Inside a patient hoist's column, a horizontal shelf anchors the spring unit that relieves body weight. Take the unit's vertical screw as the origin.

The column's inside runs from x −55 to 115 and y −135 to 135, with 15 mm corner radii at x −55. It has walls on three sides; the side at x 115 is open for access.

A gear motor hangs below the shelf on four M6 screws at x ±25, y ±25. Its 16 mm screw passes up through and pulls upward with 2.2 kN. Two 16 mm guide rods stand on the shelf at y ±88, each held by an M8 screw from below. They pull up with 450 N each at the same time, or 1.3 kN each when the screw is slack. Cable bundles pass with their plugs on at (65, −60) and (70, 106). Forty a year, indoors.

The shelf is a flat plate that fills the column's inside, 170 × 270 mm, so it can be welded along three walls. S235 welds well to a steel column. The outline and large holes are laser cut; holes narrower than the plate is thick are better drilled.

Thickness follows from the upward pull. I count only a strip 100 mm wide across the 270 mm, less the 26 mm screw hole. The moment is 2,200 × 270 / 4 + 450 × 47 = 170,000 N·mm. At 15 mm thick, the strip's modulus is 74 × 15² / 6 = 2,775 mm³, which gives 61 MPa.

The motor hangs below, so the springs press it against the plate and its screws carry little. The 26 mm hole leaves 5 mm round the screw. Two 40 mm holes let cables through with their plugs fitted.

CAD program (CadQuery, mm):

```python
"""Lower shelf. The origin here is an outer corner of the column; the unit's screw stands at (UNIT_X, UNIT_Y)."""

import cadquery as cq

COL_W, COL_D, COL_WALL = 180, 280, 5
UNIT_X, UNIT_Y = -120, 140
GUIDE_OFF = 88
SHELF_T = 15
PRELOAD_FEET = [(x, y) for x in (-25, 25) for y in (-25, 25)]
SHELF_HOLES = [(-55, 80), (-50, 246)]


def both(half):
    return -half, half


def column_room():
    """The plan inside the column's walls."""
    return (
        cq.Workplane("XY")
        .moveTo(-COL_W / 2, COL_D / 2)
        .rect(COL_W - 2 * COL_WALL, COL_D - 2 * COL_WALL)
    )


def guide_spots():
    return [(UNIT_X, UNIT_Y + y) for y in both(GUIDE_OFF)]


def make_lower_shelf():
    return (
        column_room()
        .extrude(SHELF_T)
        .edges("|Z and <X")
        .fillet(15)
        .pushPoints(guide_spots())
        .circle(9 / 2)
        .cutBlind(SHELF_T)
        .pushPoints([(UNIT_X, UNIT_Y)])
        .circle(26 / 2)
        .cutBlind(SHELF_T)
        .pushPoints(SHELF_HOLES)
        .circle(40 / 2)
        .cutBlind(SHELF_T)
        .pushPoints([(UNIT_X + x, UNIT_Y + y) for x, y in PRELOAD_FEET])
        .circle(6.6 / 2)
        .cutBlind(SHELF_T)
    )


result = make_lower_shelf()
```
